The shoulder of an underwater arm has a drive whose hub turns the upper arm. This part links the two. Positions are from the bend axis and the mid-plane of the arm.

- Hub face 33 mm from the mid-plane, facing outward. It has a 31 mm pilot, 4 long; six M4 screws on 44 mm, at 30° and every 60°; six keys 4 × 8 mm, standing 2 mm proud, on 42 mm, at 0° and every 60°; and an O-ring reaching 62 mm across.
- A fixed ring, 80 mm across, surrounds the hub and reaches almost to its face. Fixed parts 90 mm across start 25.8 mm from the mid-plane. Their neck, also 90 mm across, has its axis 46 mm beside the bend axis and a 5 mm blend at its foot; it is in line with the upper arm at one end of the swing and lies beside it at the other.
- Upper arm: axis 46 mm beside the bend axis, end face 60 mm from it. Spigot 79 mm, 8 long; M85 × 1 right-hand collar, 90 mm across, that reaches 8.3 mm over the neck, with a 2.5 mm seam ring between it and the neck's shoulder; four 2.5 mm pins on 76.2 mm at 30, 135, 225 and 330° from the side away from the bend axis.
- A 4 mm bundle of wires comes through the hub's centre and goes on into the arm.
- Peak torque 120 N m, swing 180°, sea water at 30 bar. 120 a year.

Torque comes in at a flat hub face and leaves through a tube that stands beside it, so drum and neck are one piece of 6061-T6, milled from billet, turned at the neck and hard anodised.

The keys carry the torque: 120 N m / (21 mm × 6) = 950 N each, about 120 MPa on the 4 mm of straight flank if they share it evenly. The screws' friction helps. An 81 mm recess, 7 mm deep, clears the fixed ring.

Behind the hub's pilot a 31 mm pocket gives the wires room to turn. It leaves a 3 mm end wall, 2.2 mm where the wire tunnel starts. Taken as 2.2 mm all over, the wall sees 0.75 × 3 × (15.5 / 2.2)² = 112 MPa. The 5 mm tunnel leads into the neck, which is hollowed by stepped pockets.

The neck's blend loses its toe on the side of the bend, so that the joint can fold flat.

CAD program (CadQuery, mm):

```python
"""Shoulder knuckle."""

import math
import cadquery as cq

RADIUS = 45
HUB = 33  # the hub's face, from the middle of the tube
KEYS = 6
HUB_CIRCLE = 44
PILOT_D = 31
TUNNEL = 40  # the cable tunnel's angle from the neck
BUS = 4  # the bundle of wires that passes the joint
TUNNEL_D = BUS + 1
OFFSET = RADIUS + 1  # a bend axis lies beside the tube
SHOULDER = RADIUS + 4  # from a bend axis to the shoulder of its neck

EDGE_R = 3
BLEND_R = 5
HUMP_R = 20
RAMP_SINK, HUMP_TOP, SWEEP_GAP, TOE = 0.6, 17, 1, 0.95
RAMP = 38
CHAMFER, FIT = 0.4, 0.03  # lead-in on every turned edge; clearance of a spigot, off the shaft
BOND = 0.02
COLLAR = 17
SEAM_RING = 2.5
COLLAR_THREAD = 85
SPIGOT_D = 79
SPIGOT = 8
NECK_PIN = 2.5
NECK_PIN_CIRCLE = 76.2
NECK_PIN_ANGLES = (30, 135, 225, 330)
NECK_PIN_SUNK = 5
RELIEF = 1.7
RELIEF_DEPTH = 0.8
MATE = SHOULDER + SEAM_RING + COLLAR / 2  # from the bend axis to the mating face
POCKET_D, POCKET_CORNER, SHANK_ROOM = 78, 5.5, 0.1
POCKETS = [  # from x, to x, floor
    (15, 97.5, 47),
    (25, 97.5, 42),
    (31, 82, 38),
    (34, 79, 35),
    (37, 77, 32),
    (40, 74, 28),
    (43, 70.5, 23),
]
SEAM = 7
RECESS_D = 81
HUB_SCREW_ANGLES = range(30, 360, 60)
KEY = (8, 4, 4)
KEY_DEPTH = 2
TUNNEL_FROM, TUNNEL_LIFT, TUNNEL_SLOPE, CAP_WALL = 13, 2.1, 7.5, 3


def polar(d, angles):
    return [(d / 2 * math.cos(math.radians(a)), d / 2 * math.sin(math.radians(a))) for a in angles]


def ramp_outline():
    r, c, s = RADIUS - RAMP_SINK, math.cos(math.radians(RAMP)), math.sin(math.radians(RAMP))
    far = OFFSET + RADIUS + 5
    return (
        cq.Workplane("XZ", origin=(0, RADIUS + 5, 0))
        .moveTo(-r, 0)
        .lineTo(-r, MATE + 20)
        .lineTo(far, MATE + 20)
        .lineTo(far, (far * c - r) / s)
        .lineTo(r * c, -r * s)
        .threePointArc((0, -r), (-r, 0))
        .close()
    )


def bend_body():
    """Drum and neck, blended."""
    neck = (
        cq.Workplane("XY", origin=(OFFSET, 0, MATE))
        .circle(RADIUS)
        .extrude(-(MATE + RADIUS + 5))
        .intersect(ramp_outline().extrude(2 * (RADIUS + 5)))
    )
    neck = neck.edges().filter(lambda e: e.geomType() != "LINE" and abs(e.Center().z - MATE) > 1).fillet(EDGE_R)
    drum = (
        cq.Workplane("XZ", origin=(0, OFFSET, 0))
        .circle(RADIUS)
        .extrude(2 * OFFSET)
        .faces("<Y or >Y")
        .edges()
        .fillet(EDGE_R)
    )

    def in_both(edge):
        middle = cq.Vertex.makeVertex(*edge.positionAt(0.5).toTuple())
        return all(middle.distance(part.val()) < 0.01 for part in (drum, neck))

    return drum.union(neck).edges().filter(in_both).fillet(BLEND_R)


def sweep_room():
    """What the other half of the joint needs to swing through: all but the hump of the neck."""
    r, z = RADIUS + SWEEP_GAP, HUMP_TOP + HUMP_R
    low = math.degrees(math.asin(z / (r + HUMP_R)))
    high = math.degrees(math.acos(TOE / r))
    x = (r + HUMP_R) * math.cos(math.radians(low))
    start, middle, toe = polar(2 * r, (low, (low + high) / 2, high))
    dx, dz = polar(2 * HUMP_R, [225 + low / 2])[0]
    return (
        cq.Workplane("XZ", origin=(0, SEAM - HUB, 0))
        .moveTo(-140, -140)
        .lineTo(140, -140)
        .lineTo(140, HUMP_TOP)
        .lineTo(x, HUMP_TOP)
        .threePointArc((x + dx, z + dz), start)
        .threePointArc(middle, toe)
        .lineTo(TOE, 140)  # a knuckle loses the toe of its blend, so that the joint folds flat
        .lineTo(-140, 140)
        .close()
        .extrude(-80)
    )


def tunnel(r):
    """A point of the cable tunnel, r from the bend axis."""
    a, rise = math.radians(TUNNEL), math.tan(math.radians(TUNNEL_SLOPE))
    return cq.Vector(r * math.sin(a), -OFFSET + CAP_WALL + TUNNEL_LIFT + (r - TUNNEL_FROM) * rise, r * math.cos(a))


TUNNEL_SPAN = (TUNNEL_FROM - 3, 65)

neck_pins = polar(NECK_PIN_CIRCLE, NECK_PIN_ANGLES)

piece = bend_body().cut(sweep_room())  # the hump's rim stays square

# The seat for the hub, with its tapped holes and keyways
pilot, recess = PILOT_D / 2, RECESS_D / 2
bottom = HUB - OFFSET + CAP_WALL
seat = (
    cq.Workplane("XY", origin=(0, -HUB, 0))
    .polyline([
        (0, bottom),
        (pilot, bottom),
        (pilot, -CHAMFER),
        (pilot + CHAMFER, 0),
        (recess, 0),
        (recess, SEAM - CHAMFER),
        (recess + CHAMFER, SEAM),
        (0, SEAM),
    ])
    .close()
    .revolve(360, (0, 0, 0), (0, 1, 0))
)
# The drive's frame: its origin is on the bend axis in the hub's face, and its z runs into the drive
drum_frame = cq.Plane(origin=(0, -HUB, 0), xDir=(1, 0, 0), normal=(0, 1, 0))
hub_screws = cq.Workplane(drum_frame).pushPoints(polar(HUB_CIRCLE, HUB_SCREW_ANGLES)).circle(2).extrude(-8.5)
keyways = (
    cq.Workplane(drum_frame)
    .polarArray((PILOT_D + 3 + KEY[0]) / 2, 0, 360, KEYS)
    .slot2D(KEY[0] + 0.1, KEY[1] + FIT)
    .extrude(-(KEY_DEPTH + 0.1))
)
piece = piece.cut(seat).cut(hub_screws).cut(keyways)

# The wire tunnel
start, end = (tunnel(r) for r in TUNNEL_SPAN)
piece = piece.cut(cq.Workplane(obj=cq.Solid.makeCylinder(TUNNEL_D / 2, (end - start).Length, start, end - start)))

# The stepped pockets that lighten the neck and lead its cable, with the round corners that a cutter leaves
for k, (x0, x1, floor) in enumerate(POCKETS):
    shanks = (
        cq.Workplane("XY", origin=(OFFSET, 0, 0))
        .pushPoints(neck_pins)
        .circle(NECK_PIN + k * SHANK_ROOM)
        .extrude(MATE + 1)
    )
    room = (
        cq.Workplane("XY", origin=(OFFSET, 0, floor))
        .circle(POCKET_D / 2 - k * SHANK_ROOM)
        .extrude(MATE - floor)
        .intersect(cq.Workplane("XY").box(x1 - x0, 110, 200).translate(((x0 + x1) / 2, 0, 0)))
        .cut(shanks)
    )
    pocket = (
        room.faces(">Z")
        .wires()
        .toPending()
        .offset2D(-POCKET_CORNER)
        .offset2D(POCKET_CORNER)
        .extrude(floor - MATE, combine=False)
    )
    piece = piece.cut(pocket)

# The neck's end: seat of the seam ring, right-hand thread, and the bore for the spigot
thread, spigot = COLLAR_THREAD / 2, SPIGOT_D / 2
ledge = MATE - SPIGOT - 0.3
outside = (
    cq.Workplane("XZ", origin=(OFFSET, 0, 0))
    .polyline([
        (RADIUS + 1, SHOULDER),
        (thread, SHOULDER),
        (thread, SHOULDER + 1),
        (thread - RELIEF_DEPTH, SHOULDER + 1),
        (thread - RELIEF_DEPTH, SHOULDER + 1 + RELIEF),
        (thread, SHOULDER + 1 + RELIEF),
        (thread, MATE - CHAMFER),
        (thread - CHAMFER, MATE),
        (RADIUS + 1, MATE),
    ])
    .close()
    .revolve(360, (0, 0, 0), (0, 1, 0))
)
inside = (
    cq.Workplane("XZ", origin=(OFFSET, 0, 0))
    .polyline([
        (0, ledge),
        (spigot, ledge),
        (spigot, MATE - CHAMFER),
        (spigot + CHAMFER, MATE),
        (0, MATE),
    ])
    .close()
    .revolve(360, (0, 0, 0), (0, 1, 0))
)
pin_holes = (
    cq.Workplane("XY", origin=(OFFSET, 0, ledge))
    .pushPoints(neck_pins)
    .circle((NECK_PIN + BOND) / 2)
    .extrude(-NECK_PIN_SUNK)
)

result = piece.cut(outside).cut(inside).cut(pin_holes)
```
